The brush head of a panel washer needs a backbone that joins its two end plates and hangs on the robot's two pivots.
- The end plates' inner faces are 1,108 mm apart. Each has two 5.5 mm holes, one 20 mm above the other.
- Two pivot lugs bolt to the rear face, 132 mm either side of the middle. They must be adjustable sideways to meet the robot's arms. Two depth screws in those arms press on the same face, 114 mm either side of the middle.
- A splash guard fixes on top at 220 and 500 mm from the middle, and hose and lead clips behind at 300 and 500.
- Worst load: both ends run against a kerb, with 410 N on each, level and towards the robot.
- Wet, outdoors.
- 600 a year.

Sideways adjustment and a dozen fixing points along a metre of bar call for slots, not drilled holes. A standard 20 × 40 mm slotted profile has them on every face. It stands upright, so its two rear slots are 20 mm apart and grip each lug with two T-nuts, and the top slot takes the guard.

The only work is sawing to 1,108 mm and tapping the two round ports at each end M5, 15 mm deep, for the end plates' screws. Then it is anodised.

The kerb load bends it the weak way. From the depth screws to the end is 440 mm, so 410 N makes 180 N m. On a section modulus of about 1.3 cm³ that is about 140 MPa, against a yield of about 170 for 6063-T6. It holds, with about a fifth in hand.

The part in build123d (millimetres):

```python
"""Head beam."""

from collections import namedtuple
from build123d import *

SIDES = (1, -1)  # right, left
X = Vector(1, 0, 0)
PITCH = {3: 0.5, 4: 0.7, 5: 0.8, 6: 1.0, 8: 1.25, 10: 1.5}  # ISO metric coarse
BEAM_HALF = 554
BEAM = (20, 40)
BEAM_Z = 62
BEAM_PORT = 4.2
BEAM_SLOTS = (BEAM_Z - 10, BEAM_Z + 10)
T_SLOT = [(3.1, 0), (3.1, 1.8), (5.5, 1.8), (5.5, 3.4), (2.8, 6.1)]  # half width, depth


def both_halves(half):
    return [*half, *[(-x, y) for x, y in reversed(half)]]


Drilled = namedtuple("Drilled", "at along d depth thread tapped sink ream", defaults=(None, 0, 0, 0))


def tapped(at, along, size, length, depth=None):
    """size: a coarse metric size or (diameter, pitch)."""
    d, pitch = size if isinstance(size, tuple) else (size, PITCH[size])
    return Drilled(Vector(at), Vector(along), round(d - pitch, 1), depth or length + 3 * pitch, (d, pitch), length)


BEAM_HOLES = [tapped((i * BEAM_HALF, 0, z - BEAM_Z), -i * X, 5, 15) for i in SIDES for z in BEAM_SLOTS]


def outline(points, radius=0, plane=Plane.XY):
    area = sum(a[0] * b[1] - a[1] * b[0] for a, b in zip(points, points[1:] + points[:1]))
    with BuildSketch(plane) as sketch:
        Polygon(*(points if area > 0 else points[::-1]), align=None)
        if radius:
            fillet(sketch.vertices(), radius)
    return sketch.sketch


def drill(holes):
    for hole in holes:
        r = (hole.ream or hole.d) / 2
        side = [(r, 0), (r, hole.depth - 0.3 * hole.d), (0, hole.depth)]
        if hole.thread:
            length = min(hole.tapped, side[1][1] - 0.1)
            side = [(hole.thread[0] / 2, 0), (hole.thread[0] / 2, length), (r, length), *side[1:]]
        if hole.sink:
            side = [(hole.sink / 2, 0), (side[0][0], hole.sink / 2 - side[0][0]), *side[1:]]
        place = Plane(hole.at, z_dir=hole.along)
        cutter = outline([(0, -0.5), (side[0][0], -0.5), *side[bool(not hole.sink):]], plane=Plane(hole.at, place.x_dir, -place.y_dir))
        revolve(cutter, Axis(hole.at, hole.along), mode=Mode.SUBTRACT)


def beam_section():
    """The outline, and the void between the two cores."""
    w, h = BEAM[0] / 2, BEAM[1] / 2
    slot = [*[(-a, b) for a, b in T_SLOT], *reversed(T_SLOT)]
    half = [(w, -h), *[(w - depth, z - BEAM_Z + a) for z in BEAM_SLOTS for a, depth in slot], (w, h), *[(-a, h - depth) for a, depth in slot]]
    void = both_halves([(2.8, -6.1), (6.2, -2.7), (8.2, -2.7), (8.2, 2.7), (6.2, 2.7), (2.8, 6.1)])
    return half + [(-y, -z) for y, z in half], void


with BuildPart() as beam:
    with BuildSketch(Plane.YZ):
        add(outline(beam_section()[0]))
        add(outline(beam_section()[1]), mode=Mode.SUBTRACT)
        with Locations(*[(0, z - BEAM_Z) for z in BEAM_SLOTS]):
            Circle(BEAM_PORT / 2, mode=Mode.SUBTRACT)
    extrude(amount=BEAM_HALF, both=True)
    drill(BEAM_HOLES)

result = beam.part
```
